Inside each front wheel of a pool cleaner, a ring gear of module 2 with 51 teeth, 20° pressure angle and 0.3 profile shift turns at 27 rpm and has to drive a brush roller whose axis lies 32 mm from its own. Outward from the mouth of the roller's socket, the hull's acetal bush runs from 0.25 to 11 mm, its bore 16.4 mm at the outer end and 16.2 at the inner, and the ring's teeth from 11.5 to 30.6. The wheel's stub axle is cut away to 22.3 mm round the roller's axis, and the flange of the axle's bush lies over that room from 24 mm. Inward, the socket is a hexagon 13.3 mm across flats at its mouth, 13.0 at its floor and 16 deep, with a hole for a 4.2 mm tapping screw behind it. The piece goes in from outside once the roller is in place. Sand and chlorinated water reach everything, there is no grease, and a jammed roller puts 2.2 N m on it; 40,000 a year.

The centre distance fixes the teeth: 51 less 2 x 32 / 2 leaves 19, and the roller turns at 72 rpm. Gear, journal and driving hexagon are one moulding, so nothing between them can work loose.

Glass-filled PBT keeps its size in water and runs on the acetal bush. At 2.2 N m the teeth carry about 116 N; on a 12 mm face that is some 14 MPa at the root.

The journal is 16 mm at its outer end. The hexagon is 13 across flats and 15 across corners, so it passes from outside through the bush, whose bore is 16.2 at its narrowest. A hollow runs down the middle, and the screw's head seats 2.5 mm from the hexagon's end and pulls the piece into the roller.

The gear is cored to a 3 mm web with four ribs, which keeps thick sections and sink marks away from the teeth. Teeth and hexagon have 0.6° of draft.

The part in FreeCAD (millimetres):

```python
"""Roller gear. Gear, journal and driving hexagon in one. Z runs outward along the axis; the mouth of the roller's socket is at Z = -11."""

import math
import FreeCAD as App
import Part
from FreeCAD import Vector


def cos(angle):
    return math.cos(math.radians(angle))


def sin(angle):
    return math.sin(math.radians(angle))


def tan(angle):
    return math.tan(math.radians(angle))


def polar(radius, angle, level):
    return Vector(radius * cos(angle), radius * sin(angle), level)


WALL = 2.5
DRAFT = 1
RIB_DRAFT = 0.6
LARGE = 4.2  # screws for plastics
CLEAR = {LARGE: 4.6}
TRACK_Y = 145
MODULE, SHIFT, BACKLASH, PRESSURE_ANGLE = 2, 0.3, 0.3, 20
ROLLER_TEETH = 19
GEAR_FACE = (0.5, 12.5)
ROLLER_Y = 6
ROLLER_LENGTH = 128
JOURNAL_D, HEXAGON, HEXAGON_DEPTH = 16, 13, 16
AXIS = Vector(0, 0, 1)


def cone(d, start, end, draft):
    """Round, d across at level start, narrowing toward level end by the draft."""
    height = abs(end - start)
    return Part.makeCone(d / 2, d / 2 - height * tan(draft), height, Vector(0, 0, start), Vector(0, 0, end - start))


def web(length, thick, root, tip):
    """A straight drafted rib along X, centred on the axis, standing from level root to level tip."""
    x, wide = -length / 2, thick / 2
    narrow = wide - abs(tip - root) * tan(RIB_DRAFT)
    profile = Part.makePolygon([Vector(x, -wide, root), Vector(x, wide, root), Vector(x, narrow, tip),
                                Vector(x, -narrow, tip), Vector(x, -wide, root)])
    return Part.Face(profile).extrude(Vector(length, 0, 0))


def hexagon(flats, start, end):
    """A drafted hexagon with a corner on X, flats across at level start: three crossing bars in common."""
    bar = web(3 * flats, flats, start, end)
    return bar.common(bar.rotated(Vector(), AXIS, 60)).common(bar.rotated(Vector(), AXIS, 120))


def spline(points):
    curve = Part.BSplineCurve()
    curve.interpolate(points)
    return curve.toShape()


def gear_outline(teeth, root, tip, thicker, level):
    """Involute teeth, one of them on X; thicker is added to the tooth at the pitch circle."""
    pitch = MODULE * teeth / 2
    base = pitch * cos(PRESSURE_ANGLE)

    def roll(r):
        a = math.acos(base / max(r, base))
        return math.tan(a) - a

    def half(r):
        thick = MODULE * (math.pi / 2 + 2 * SHIFT * tan(PRESSURE_ANGLE)) + thicker
        return math.degrees(thick / 2 / pitch + roll(pitch) - roll(r))

    radii, edges = [root + (tip - root) * k / 4 for k in range(5)], []
    for k in range(teeth):
        middle, step = 360 * k / teeth, 360 / teeth
        up = [polar(r, middle - half(r), level) for r in radii]
        down = [polar(r, middle + half(r), level) for r in radii[::-1]]
        following = polar(root, middle + step - half(root), level)
        edges += [spline(up), Part.LineSegment(up[-1], down[0]).toShape(),
                  spline(down), Part.LineSegment(down[-1], following).toShape()]
    return Part.Wire(edges)


def gear(teeth, root, tip, thicker, start, end, draft):
    less = abs(end - start) * tan(draft)
    return Part.makeLoft([gear_outline(teeth, root, tip, thicker, start),
                          gear_outline(teeth, root - less, tip - less, thicker - 2 * less, end)], True, True)


def spur(teeth):
    pitch = MODULE * (teeth / 2 + SHIFT)
    return gear(teeth, pitch - 1.25 * MODULE, pitch + 0.95 * MODULE, -BACKLASH / 2, *GEAR_FACE, RIB_DRAFT)


CORE_END = ROLLER_Y + ROLLER_LENGTH
SPIGOT = (CORE_END - HEXAGON_DEPTH - TRACK_Y, CORE_END - TRACK_Y)


def roller_gear_hollow():
    bottom, top = SPIGOT[0] + WALL, GEAR_FACE[1] + 1
    return Part.makeCone(4.5, 4.8, top - bottom, Vector(0, 0, bottom))


# Pockets between hub and rim, made with the ribs on X and Y, then turned
rib = web(36, 1.8, 3, 13)
pockets = cone(29.6, GEAR_FACE[1], GEAR_FACE[0] + 3, DRAFT)
pockets = pockets.cut(cone(14.5, GEAR_FACE[1], GEAR_FACE[0] + 3, -DRAFT))
pockets = pockets.cut(rib).cut(rib.rotated(Vector(), AXIS, 90))
pockets = pockets.rotated(Vector(), AXIS, 45)

wheel = spur(ROLLER_TEETH).cut(pockets)
journal = cone(JOURNAL_D, GEAR_FACE[0], SPIGOT[1], 0.5)
wheel = wheel.fuse(journal).fuse(hexagon(HEXAGON, SPIGOT[1], SPIGOT[0])).removeSplitter()
wheel = wheel.cut(roller_gear_hollow())
wheel = wheel.cut(Part.makeCylinder(CLEAR[LARGE] / 2, -SPIGOT[0], Vector(0, 0, SPIGOT[0])))

result = wheel
Part.show(result)
```
